- Gives a thread behind a thin plastic skirt, where a robot's outer shell is screwed on.
- The skirt's inner face is a cylinder of 210 mm radius, with a 4.5 mm hole at each place. Datum: the hole's axis on that face.
- An M4 screw, 12 mm under its head, comes in radially. Shell and skirt take up 6.1 mm of it.
- Nobody can reach behind the skirt once it is fitted, so the thread must stay put by itself.
- Load: the screw's clamping force and its tightening torque.
- Shells come off for service, so the thread is used many times.
- Indoors; 600 a year.

A 3 mm skirt can't hold a lasting thread, so a small block is bonded behind each hole. It is printed in PA12: the curved face costs nothing extra, and no tool is needed.

The block is 20 mm wide, 16 high and 11 deep. Its front follows the skirt at a radius of 209.9 mm, which leaves 0.1 mm for adhesive over about 300 mm². The screw pulls the block against the skirt, so the bond mainly stops it from turning.

Repeated use calls for metal threads. A 5 mm hole takes a brass M4 insert, 8 mm long, melted in from the front. The screw enters the block by 5.8 mm, enough for an M4 in brass. The hole runs right through, so loose powder comes out. At least 5.5 mm of nylon stands round it. The rear corners are rounded to 3 mm.

The part in CadQuery (millimetres):

```python
"""Screw block. The origin lies on the skirt's inner face, 8 mm below the hole's axis; y points outward and z up."""

import cadquery as cq

BODY_R = 213
WALL = 3
GLUE = 0.1
INNER_R = BODY_R - WALL


def bonded_block(r, deep, high, wide=20):
    """A block whose face at the origin fits the inside of a cover of radius r; it lies toward -y."""
    blank = (
        cq.Workplane("XY")
        .box(wide, 2 * deep, high, centered=(True, True, False))
        .edges("|Z")
        .fillet(3)
    )
    cover = cq.Workplane("XY").center(0, -r).circle(r - GLUE).extrude(high)
    return blank.intersect(cover)


body = bonded_block(INNER_R, 11, 16)
hole = cq.Workplane("XZ", origin=(0, 0, 8)).circle(2.5).extrude(12)

result = body.cut(hole)
```
